Three pipes hang from the base of a gourd flute's wind chest, and this part holds their brass socket liners and seals them to the chest. Take the mouth of the middle socket as datum. The chest's base is 6 mm above it: a 2 mm ABS wall, flat to 8.5 mm from the centre and then curving up at 43 mm radius. Its opening is three merged circles, 23.7 mm in the middle and 16.2 mm at 18.5 mm to each side. The liners are 28 mm long, 21.3 mm outside in the middle and 13.5 mm at the sides; the side ones start 2 mm above datum. The middle liner has 2 mm drain holes front and back, centred 9.3 mm up, which must stay open to the chest's floor. Expect damp breath at 3 kPa. 12,000 a year.

With liners only 1.1 mm apart, separate sockets have no room for walls of their own, so all three are one ABS moulding, cemented to the chest.

Outside, rims of 25.5 and 18 mm are cut to the chest's curve and form a saddle. Inside that, a spigot 1 mm smaller in radius passes through the opening and ends 14 mm above datum, 6 mm above the floor. The saddle sets the height and hides the cut edge.

The liner seats are narrowest at mid-height, 21.4 and 13.6 mm, and open by 0.6° toward both ends. Two cores can then draw out, and each liner is still centred by a close waist. About 1 mm of wall stands between neighbouring seats.

Notches 3 mm wide, front and back, start 8.3 mm up and run out at the top, so the upper core forms them and water reaches the drain holes.

CAD program (CadQuery, mm):

```python
"""Socket collar. Three coved sockets that lie against the gourd, and a spigot that passes through its wall."""

import cadquery as cq

GLUE = 0.2  # play on the diameter of a glued seat
DRAFT = 0.6
GOURD_Z, GOURD_D = 297, 103
GOURD_RADIUS = 43  # between the gourd's floor and its side
MAIN = dict(tube=21.3, face=291, rim=25.5, skirt=6.5)
SIDE = dict(tube=13.5, face=293, rim=18, skirt=9)
SPACING = 18.5
COLLAR_LIP, COLLAR_COVE, COLLAR_FLARE = 2, 0.7, 0.5
COLLAR_H, COLLAR_STEP = 14, 1
DRAIN_Z, DRAIN_D, DRAIN_SLOT = 9.3, 2, 3  # level with the gourd's floor: condensate runs out when the melody pipe is drawn
MELODY = (MAIN, 0)  # size, hand
SHORT = (SIDE, 1)
LONG = (SIDE, -1)
DRONES = (SHORT, LONG)
GOURD_FLOOR = GOURD_Z - MAIN["face"]


def gourd_body():
    """The lower end of the gourd, up to the top of its floor's rounding."""
    return (
        cq.Workplane("XZ")
        .lineTo(GOURD_D / 2 - GOURD_RADIUS, 0)
        .tangentArcPoint((GOURD_D / 2, GOURD_RADIUS), relative=False)
        .lineTo(0, GOURD_RADIUS)
        .close()
        .revolve(360, (0, 0, 0), (0, 1, 0))
    )


def socket_core(size, hand, way):
    """The upper (1) or lower (-1) half of a liner's seat, with draft from the middle outward."""
    return (
        cq.Workplane("XY", origin=(hand * SPACING, 0, COLLAR_H / 2))
        .circle((size["tube"] + GLUE / 2) / 2)
        .extrude(way * COLLAR_H, taper=-DRAFT)
    )


collar = cq.Workplane("XY")
for size, hand in (MELODY, *DRONES):
    r, z = size["rim"] / 2, size["face"] - MAIN["face"]
    lip, skirt = (r, z + COLLAR_LIP), (r + COLLAR_FLARE, z + size["skirt"])
    socket = (
        cq.Workplane("XZ", origin=(hand * SPACING, 0, 0))
        .moveTo(0, z)
        .lineTo(r, z)
        .lineTo(*lip)
        .sagittaArc(skirt, COLLAR_COVE)
        .lineTo(r + COLLAR_FLARE, COLLAR_H)
        .lineTo(0, COLLAR_H)
        .close()
        .revolve(360, (0, 0, 0), (0, 1, 0))
    )
    collar = collar.union(socket)

collar = collar.cut(gourd_body().translate((0, 0, GOURD_FLOOR)))

for size, hand in (MELODY, *DRONES):
    spigot = (
        cq.Workplane("XY", origin=(hand * SPACING, 0, GOURD_FLOOR))
        .circle(size["rim"] / 2 - COLLAR_STEP)
        .extrude(COLLAR_H - GOURD_FLOOR, taper=DRAFT)
    )
    collar = collar.union(spigot)

for size, hand in (MELODY, *DRONES):
    for way in (-1, 1):
        collar = collar.cut(socket_core(size, hand, way))

drain = (
    cq.Workplane("XY", origin=(0, 0, DRAIN_Z - DRAIN_D / 2))
    .rect(DRAIN_SLOT, MAIN["rim"])
    .extrude(COLLAR_H, taper=-2 * DRAFT)
)
result = collar.cut(drain)
```
